Microtubes are heated and shaken in this part of a bench instrument: at least 18 of 1.5 mL (10.8 mm across, 39.5 mm long, tapering at 17 degrees from 21.5 mm below the rim, cap 1 mm high) and 12 of 0.5 mL (7.9 mm across). Measured from the centre of its underside, it lies on an 80 W heating plate of 110 × 78 mm with M4 threads in lugs at (±26, ±43), inside a case rim 5 mm high; a spill frame stands on it at 15 mm, on bosses with M3 threads at (±48, ±46), with a 3 mm wide gasket round the heated body and its deck at 19.25 mm, and the lid's inside is at 45.5 mm. It must heat from 20 to 95 °C in 20 minutes, come off upward with one hand tool and bear 70% ethanol; we need 2,000 a year.

Heat has to reach 35 tubes evenly and fast, so the block is milled from aluminium plate, then anodised. Its 247 cm³ weigh 0.67 kg and take 0.67 × 900 × 75 = 45 kJ, or 9.4 minutes at 80 W before losses and the plate's own share.

Twenty wells of 11.0 mm stand in a 4 × 5 grid, with 15 of 8.1 mm between them. Each leaves 0.1 mm round its tube. The large tube rests on the well's taper, its tip 1 mm above the bottom. These wells are 31 mm deep in a height of 33.5 mm, which leaves 12 mm under the lid for 10.5 mm of tube and cap.

Four lugs guide long M4 socket screws. They end 2.75 mm above the frame's deck, so liquid running along it passes the holes.

The 116 × 100 mm flange supports the gasket all round. Its underside, at 11 mm, leaves 6 mm over the case rim for the frame's screw heads.

The model, in FreeCAD:

```python
"""Block. The lugs guide four long screws, whose heads stay within a finger's reach; the flange carries gasket and frame."""

import FreeCAD as App
import Part
from FreeCAD import Vector
from math import copysign, radians, sqrt, tan

LUG_R = 4
LUG_BLEND = 3.5
BLOCK = (110, 78)
BLOCK_H = 33.5
BLOCK_R = 2
FLANGE, FLANGE_R, FLANGE_TOP, FLANGE_T, LUG_H = (116, 100), 5, 15, 4, 22
BLOCK_SCREWS = [(x, y) for x in (-26, 26) for y in (-43, 43)]
FRAME_SCREWS = [(x, y) for x in (-48, 48) for y in (-46, 46)]
LARGE_WELLS = [(30 * (i - 1.5), 15.5 * (j - 2)) for j in range(5) for i in range(4)]
SMALL_WELLS = [(30 * (i - 1), 14 * (j - 2)) for j in range(5) for i in range(3)]
LARGE, SMALL = (11, 11.3, 6.2, 31), (8.1, 9, 5.2, 22)  # holes for 1.5 and 0.5 mL tubes: bore, its depth, foot, whole depth
WELL_TAPER, DRILL_POINT, LEAD_IN = 8.5, 118, 0.5


def slope(angle):
    return tan(radians(angle))


def bore(place, d, h):
    """A plain hole from the place, h upward (downward, if negative)."""
    return Part.makeCylinder(d / 2, abs(h), place, Vector(0, 0, h))


def lead_in(place, d, size):
    """The chamfer on a hole of diameter d that goes down from the place."""
    return Part.makeCone(d / 2, d / 2 + size, size, place - Vector(0, 0, size))


def rounded_plate(size, r, h, z=0):
    """A centred plate with rounded corners, from z upward."""
    length, width = size
    plate = Part.makeBox(length, width, h, Vector(-length / 2, -width / 2, z))
    corners = [e for e in plate.Edges if abs(e.CenterOfMass.z - z - h / 2) < 0.01]
    return plate.makeFillet(r, corners)


def lug(x, y):
    """A lug around the screw at x, y, blended into the block's side."""
    side = copysign(1, y)
    foot = LUG_R + LUG_BLEND
    mid = LUG_BLEND * (1 - sqrt(0.5))

    def point(across, out):
        return Vector(x + across, side * (BLOCK[1] / 2 + out), 0)

    reach = abs(y) - BLOCK[1] / 2
    edges = [
        Part.Arc(point(-foot, 0), point(-LUG_R - mid, mid), point(-LUG_R, LUG_BLEND)).toShape(),
        Part.LineSegment(point(-LUG_R, LUG_BLEND), point(-LUG_R, reach)).toShape(),
        Part.Arc(point(-LUG_R, reach), point(0, reach + LUG_R), point(LUG_R, reach)).toShape(),
        Part.LineSegment(point(LUG_R, reach), point(LUG_R, LUG_BLEND)).toShape(),
        Part.Arc(point(LUG_R, LUG_BLEND), point(LUG_R + mid, mid), point(foot, 0)).toShape(),
        Part.LineSegment(point(foot, 0), point(-foot, 0)).toShape(),
    ]
    return Part.Face(Part.Wire(edges)).extrude(Vector(0, 0, LUG_H))


def cone_end(well):
    """Depth at which a well's taper meets its foot."""
    d, straight, foot, depth = well
    return straight + (d - foot) / 2 / slope(WELL_TAPER)


def well_shape(well):
    d, straight, foot, depth = well
    # the taper ends in a drilled foot
    points = [(0, 0), (0, -depth), (foot / 2, foot / 2 / slope(DRILL_POINT / 2) - depth), (foot / 2, -cone_end(well)),
              (d / 2, -straight), (d / 2, -LEAD_IN), (d / 2 + LEAD_IN, 0), (0, 0)]
    profile = Part.Face(Part.makePolygon([Vector(x, 0, z) for x, z in points]))
    return profile.revolve(Vector(0, 0, 0), Vector(0, 0, 1), 360)


block = rounded_plate(BLOCK, BLOCK_R, BLOCK_H)
block = block.makeChamfer(LEAD_IN, [e for e in block.Edges if e.CenterOfMass.z > BLOCK_H - 0.01])
lugs = [lug(x, y) for x, y in BLOCK_SCREWS]
flange = rounded_plate(FLANGE, FLANGE_R, FLANGE_T, FLANGE_TOP - FLANGE_T)
block = block.multiFuse(lugs + [flange]).removeSplitter()

holes = []
for places, well in ((LARGE_WELLS, LARGE), (SMALL_WELLS, SMALL)):
    shape = well_shape(well)
    holes += [shape.translated(Vector(x, y, BLOCK_H)) for x, y in places]
for x, y in BLOCK_SCREWS:
    holes.append(bore(Vector(x, y, LUG_H), 4.5, -LUG_H))
    holes.append(lead_in(Vector(x, y, LUG_H), 4.5, LEAD_IN))
for x, y in FRAME_SCREWS:
    holes.append(bore(Vector(x, y, 0), 3.4, FLANGE_TOP))

result = block.cut(holes).removeSplitter()
Part.show(result)
```
